- Covers a joint's hub on a robot arm, and turns with the arm round a cable fitting that stands still.
- All sizes are from the joint's axis and the lid's seating face.
- Arm: opening Ø122 in a round recess, Ø147 at the tighter joint; six M4 threads on Ø134, the first at 30°; flat seal between.
- Fitting: a plastic bush, journal Ø43.7 and 6.3 long, starting 24 mm out from the seating face. Its Ø52 flange, 3 mm thick, bears from inside; a nut-like hexagon, 46 across flats, closes it outside.
- Up to nine leads come in along the axis and must bend off into the arm straight away.
- Motion: up to 165°, at 223°/s at most. Load: the pull of a conduit.
- Overspray; 600 a year.

Two things matter: a bearing that is true to the joint's axis, and room behind it for the leads to bend. A flat lid would put the bush right at the opening, and the leads would have to turn a sharp corner. So the lid is a cone, Ø98 inside at its foot and 30 mm high, with a wall of about 4 mm.

The neck is bored Ø44 and is 6 mm thick. On the bush that leaves 0.3 mm of play both across and along, enough to turn freely with paint dust about.

Everything but the six screw holes is round, so I turn it from 6061 bar, and bore the neck in the same chucking as the seating face. The flange is Ø146 and 4 mm thick. It drops into the recess with half a millimetre all round, so the recess doesn't centre it. The M4 screws do, in Ø4.5 holes: the neck can lie up to 0.25 mm off the joint's axis. That does no harm, as the fitting hangs on a flexible conduit, which gives that much as the arm turns.

The model, in CadQuery:

```python
"""Hub lid. Its cone gives the leads room to bend from the joint's axis into the arm."""

import cadquery as cq

LEAD = 0.5  # lead-in of bores and spigots
CLEARANCE = {3: 3.4, 4: 4.5, 5: 5.5, 6: 6.6, 8: 9, 10: 11}
HUB_OPENING_D = 122
HUB_LID_D, HUB_LID_PCD, HUB_LID_T, HUB_LID_H, HUB_LID_NECK = 146, 134, 4, 30, 62
SWIVEL_D = 44
SWIVEL_L = 6

LID_NECK_Z = HUB_LID_H - SWIVEL_L

# corners of the section (radius, height) that are rounded
FOOT = (HUB_OPENING_D / 2 - 9, HUB_LID_T)
SHOULDER = (HUB_LID_NECK / 2, HUB_LID_H)
THROAT = (HUB_LID_NECK / 2, LID_NECK_Z)

HUB_LID_SECTION = [
    (HUB_OPENING_D / 2 - 12, 0),
    (HUB_LID_D / 2, 0),
    (HUB_LID_D / 2, HUB_LID_T),
    FOOT,
    SHOULDER,
    (SWIVEL_D / 2, HUB_LID_H),
    (SWIVEL_D / 2, LID_NECK_Z),
    THROAT,
]

section = (
    cq.Sketch()
    .polygon([*HUB_LID_SECTION, HUB_LID_SECTION[0]])
    .vertices("<Y or >X or <X")
    .chamfer(LEAD)
    .reset()
    .vertices(cq.selectors.NearestToPointSelector((*FOOT, 0)))
    .fillet(4)
    .reset()
    .vertices(cq.selectors.NearestToPointSelector((*SHOULDER, 0)))
    .fillet(3)
    .reset()
    .vertices(cq.selectors.NearestToPointSelector((*THROAT, 0)))
    .fillet(1)
    .reset()
)

holes = (
    cq.Workplane("XY")
    .polarArray(HUB_LID_PCD / 2, 30, 360, 6)
    .circle(CLEARANCE[4] / 2)
    .extrude(HUB_LID_T)
)

result = (
    cq.Workplane("XZ")
    .placeSketch(section)
    .revolve(360, (0, 0, 0), (0, 1, 0))
    .cut(holes)
)
```
